A toothed belt idler has to stand off its bracket, and we need the piece that sets the distance. Measure from the bracket's underside. The bracket is 2 mm thick and the belt's middle runs at 17 mm. An M3 screw is the axle and clamps bracket, spacer and idler together.

The idler's fixed inner sleeve is 9 mm long, centred on the belt, and 4.4 mm outside. The wheel turns round it from 5.8 mm diameter outward, and its side lies 0.4 mm back from the sleeve's end. The belt's two strands together pull sideways with up to 55 N. Two per machine, 600 a year, used indoors.

The length follows from the stack: 17 less half the 9 mm sleeve less the 2 mm bracket leaves 10.5 mm. What remains open is how it stands and what it touches.

It is turned from 6061-T6 bar, 6 mm outside with a 3.2 mm bore for the M3 axle. The belt's 55 N acts 15 mm above the bracket and makes 825 N mm. On the 6 mm section that is about 42 MPa. The spacer is only clamped, so it carries this bending only while the screw holds its foot shut on the bracket: 42 MPa over 20.2 mm² takes about 860 N. Tightened to 0.7 N m, the M3 screw gives about 1,170 N. The worst spot is then the end under the sleeve, where 7.2 mm² bear: 163 MPa from the clamp and 41 MPa from the belt, 4.5 mm further out. Together that is 204 MPa against a yield of 240 MPa, so aluminium is enough in temper T6.

A full 6 mm end would overlap the turning wheel with only the 0.4 mm gap between them. The last millimetre therefore tapers to 5 mm. That still covers the 4.4 mm sleeve and keeps clear of the wheel.

The model, in build123d:

```python
"""Long idler spacer. Its foot is at z = 0, on the bracket's upper face, 2 mm above the bracket's underside; the idler is toward +z."""

from build123d import *

UP = (Align.CENTER, Align.CENTER, Align.MIN)
LEAD_IN = 0.3
IDLER_SLEEVE = 9
IDLER_SLEEVE_D = 4.4
X_BELT_OUT = 12
Y_BELT_OUT = 17
WALL = 2
SPACER_D, SPACER_BORE, SPACER_STEP = 6, 3.2, 1
SPACER_L, LONG_SPACER_L = [out - IDLER_SLEEVE / 2 - WALL for out in (X_BELT_OUT, Y_BELT_OUT)]
length = LONG_SPACER_L

with BuildPart() as spacer:
    Cylinder(SPACER_D / 2, length - SPACER_STEP, align=UP)
    with Locations((0, 0, length - SPACER_STEP)):
        Cone(SPACER_D / 2, IDLER_SLEEVE_D / 2 + LEAD_IN, SPACER_STEP, align=UP)
    Hole(SPACER_BORE / 2)

result = spacer.part
```
